A print head's cooling fan blows at an extruder body, and all its air must reach a channel in that body and flow down to a heat sink. This piece fits between fan and body. Datum: the feed motor's axis, on the body's front face; z up.

- Body: x ±21, z −28 to +19. Its channel is 12 wide, centred at x −3, from z −10 down and open below. A moving lever's open room lies behind the rest and must be shut off; the lever comes within 0.2 mm of the face.
- Motor threads: M3, 4.5 deep, starting 31 mm behind the face. Usable here: (15.5, −15.5) and (−15.5, 15.5), the latter the lever's pivot.
- Fan: 40 × 40 × 10, centred, bore 37.4, holes on a 32 mm square.
- Vent cover: on the front below z −20.5, screws M3 at x −12 and +6, z −24.5, into the body.
- The head accelerates constantly. 400 a year.

The fan blows over a 37 mm circle, but the way out is a 12 mm channel at the bottom. So the mount is a plate with a round recess, 35 mm wide and 3.5 mm deep, that gathers the air and hands it to a slot in front of the channel. The 1.5 mm floor left behind it shuts the lever's room. The slot's front is covered by the fan's frame down to z −20 and by the vent cover from z −20.5, so a gap of 12 × 0.5 mm between them would leak air forward. A bead of neutral-cure silicone closes it, laid from the front in the corner under the fan once both are screwed on, and 2 mm past the slot at each end. Whoever changes the fan or the cover cuts the bead and lays a new one. Ending the slot above the gap would save the bead, but would take the slot's 5 mm of depth from the air's way down.

Thickness comes from the screws. A standard M3 × 40 with its head flush must end inside 4.5 mm of motor thread; with a 5 mm plate it enters 4 mm.

Motor and fan holes nearly coincide, at 15.5 and 16 mm, so each takes one diagonal. The motor's two screws are countersunk, as the fan's frame lies on them, and the fan's two holes are tapped. The recess stops 1 mm short of the countersinks, which sets its diameter.

It is milled from 6061-T6, from the fan's side, and anodised black.

The part in OpenSCAD (millimetres):

```openscad
/*
Fan mount. Lies on the extruder body and shuts the lever's room, so that all of the fan's air goes down to the sink.

The feed motor's axis is at x = 6, z = 0, and the body's front face at y = -16; y points into the body.
*/

$fn = 96;
eps = 0.01;

MOTOR_HOLES = 31;
FEED_X = 6;
BODY_FRONT = -16;
BODY_LOW = -28;
BODY_W = 42;
PIVOT = [FEED_X - MOTOR_HOLES / 2, MOTOR_HOLES / 2];
MOUNT_T = 5;
PLENUM_D = 35;
PLENUM_DEEP = 3.5;
AIR_WAY_W = 12;
AIR_WAY_TOP = -10;
HEAD_FRONT = BODY_FRONT - MOUNT_T;
COVER_X = 3;
COVER_SCREW_Z = -24.5;
COVER_PITCH = 18;
HEAD_FAN_SIDE = 40;
HEAD_FAN_PITCH = 32;
CLEAR_3 = 3.4;  // ISO 273 medium

// Screw positions as [x, z]
FEED_SCREWS = [[FEED_X + MOTOR_HOLES / 2, -MOTOR_HOLES / 2], PIVOT];
HEAD_FAN_SCREWS = [for (s = [-1, 1]) [FEED_X + s * HEAD_FAN_PITCH / 2, s * HEAD_FAN_PITCH / 2]];
COVER_SCREWS = [for (s = [-1, 1]) [COVER_X + s * COVER_PITCH / 2, COVER_SCREW_Z]];

module patch(x0, x1, y0, y1, r) {
    translate([x0 + r, y0 + r])
        offset(r = r)
            square([x1 - x0 - 2 * r, y1 - y0 - 2 * r]);
}

// Puts a cutter on the front face at each point, with its z into the mount.
module at_front(points) {
    for (p = points)
        translate([p[0], HEAD_FRONT, p[1]])
            rotate([-90, 0, 0])
                children();
}

module hole(d, depth) {
    translate([0, 0, -eps])
        cylinder(d = d, h = depth + eps);
}

// A countersink or lead-in of 90 degrees.
module mouth(d, wide) {
    translate([0, 0, -eps])
        cylinder(d1 = wide + 2 * eps, d2 = d - 2 * eps, h = (wide - d) / 2 + 2 * eps);
}

// The section of the channel that leads the head fan's air down to the sink.
module air_way() {
    patch(COVER_X - AIR_WAY_W / 2, COVER_X + AIR_WAY_W / 2, BODY_LOW - 5, AIR_WAY_TOP, 2.2);
}

module mount() {
    difference() {
        translate([0, BODY_FRONT, 0])
            rotate([90, 0, 0])
                linear_extrude(height = MOUNT_T)
                    difference() {
                        patch(FEED_X - BODY_W / 2, FEED_X + BODY_W / 2, BODY_LOW, HEAD_FAN_SIDE / 2, 2);
                        air_way();  // a bead of silicone shuts its front between the fan and the vent cover
                    }
        at_front([[FEED_X, 0]])
            hole(PLENUM_D, PLENUM_DEEP);
        at_front(FEED_SCREWS) {
            hole(CLEAR_3, MOUNT_T + eps);
            mouth(CLEAR_3, 2.24 * 3);
        }
        at_front(HEAD_FAN_SCREWS)
            hole(3, MOUNT_T + eps);
        at_front(COVER_SCREWS)
            hole(CLEAR_3, MOUNT_T + eps);
    }
}

mount();
```
